Rubber suction cups wear and must be changed by hand, from below, on a gripper that stays on its robot. This part holds one cup and leads its air upward. With 48 in a gripper, 5,760 are needed a year.

Heights count from the underside of the strip above.
- Strip: 20 mm wide, 6 mm thick, with a G1/8 thread right through. A thin film lies on top of it and must not be touched.
- Cup: nitrile rubber; its neck is 22 mm outside and 12 mm high with a 10 mm bore. The top of the neck belongs at −4 mm.
- Neighbouring cups stand 44.5 mm apart.
- Pull: 42 N a cup. Air: up to 24 L/min, airtight at the thread.
- Once the strip is fitted, the part can be turned only from below.

At 5,760 a year this is bar work: 6061-T6, turned in one chucking with the thread first, then broached and black anodised.

The G1/8 thread ends at 5.5 mm, half a millimetre short of the film. After the 1.6 mm relief about four turns remain, ample for 42 N. Sealant in the thread makes it airtight.

A 20 mm flange, as wide as the strip, stops the part and backs the cup's neck. The 10.4 mm shank stretches the 10 mm bore slightly, so the rubber grips and seals. Below the neck a 13 mm barb with a square shoulder holds the cup. Its end tapers to 9 mm, so a new cup starts easily and pushes on without tools.

The key must come from below, so a 5 mm hexagon socket is broached into the barb's end. It is also the air passage: about 22 mm² for 0.4 L/s, or 18 m/s.

The model, in FreeCAD:

```python
"""Cup nipple. The flange seats on z = 0, the G1/8 thread points up."""

import math
import FreeCAD as App
import Part
from FreeCAD import Vector

G18 = (9.73, 0.907, 8.8)
DRILL_POINT = 140
LEAD_IN = 0.4
NECK_H = 12
CUP_BORE = 10
NIPPLE_FLANGE_D, NIPPLE_FLANGE_T = 20, 4
NIPPLE_THREAD, NIPPLE_SHANK_D, BARB_D, BARB_L = 5.5, 10.4, 13, 3  # the usual short G1/8 stud: four turns carry a cup's 42 N
NIPPLE_RELIEF_D, NIPPLE_RELIEF_W = 8.4, 1.6
NIPPLE_BORE, NIPPLE_PILOT, NIPPLE_HEX, NIPPLE_HEX_L = 6, 5.1, 5, 7  # socket for a 5 mm key


def point_length(d):
    return d / 2 / math.tan(math.radians(DRILL_POINT / 2))


def turned(points):
    """A solid of revolution about z through (diameter, z) points."""
    profile = [Vector(d / 2, 0, z) for d, z in points]
    face = Part.Face(Part.makePolygon(profile + profile[:1]))
    return face.revolve(Vector(0, 0, 0), Vector(0, 0, 1), 360)


def drilled(d, depth):
    """A hole down from z = 0 with its drill point."""
    return turned([(0, 0), (d, 0), (d, -depth), (0, -depth - point_length(d))])


BARB_Z = -NIPPLE_FLANGE_T - NECK_H
NIPPLE_END = BARB_Z - BARB_L
NIPPLE_DRILL = NIPPLE_THREAD - NIPPLE_END - NIPPLE_HEX_L - 1

nipple = turned([(0, NIPPLE_THREAD), (NIPPLE_RELIEF_D, NIPPLE_THREAD), (G18[0], NIPPLE_THREAD - (G18[0] - NIPPLE_RELIEF_D) / 2), (G18[0], NIPPLE_RELIEF_W),
                 (NIPPLE_RELIEF_D, NIPPLE_RELIEF_W), (NIPPLE_RELIEF_D, 0), (NIPPLE_FLANGE_D, 0), (NIPPLE_FLANGE_D, LEAD_IN - NIPPLE_FLANGE_T),
                 (NIPPLE_FLANGE_D - 2 * LEAD_IN, -NIPPLE_FLANGE_T), (NIPPLE_SHANK_D, -NIPPLE_FLANGE_T), (NIPPLE_SHANK_D, BARB_Z), (BARB_D, BARB_Z),
                 (BARB_D, BARB_Z - LEAD_IN), (CUP_BORE - 1, NIPPLE_END), (0, NIPPLE_END)])
nipple = nipple.cut(drilled(NIPPLE_BORE, NIPPLE_DRILL).translated(Vector(0, 0, NIPPLE_THREAD)))
nipple = nipple.cut(Part.makeCylinder(NIPPLE_PILOT / 2, NIPPLE_THREAD - NIPPLE_END, Vector(0, 0, NIPPLE_END)))

hex_r = NIPPLE_HEX / 2 / math.cos(math.radians(30))
corners = [Vector(hex_r * math.cos(math.radians(60 * i)), hex_r * math.sin(math.radians(60 * i)), NIPPLE_END) for i in range(6)]
socket = Part.Face(Part.makePolygon(corners + corners[:1])).extrude(Vector(0, 0, NIPPLE_HEX_L + 1))
nipple = nipple.cut(socket)

result = nipple
Part.show(result)
```
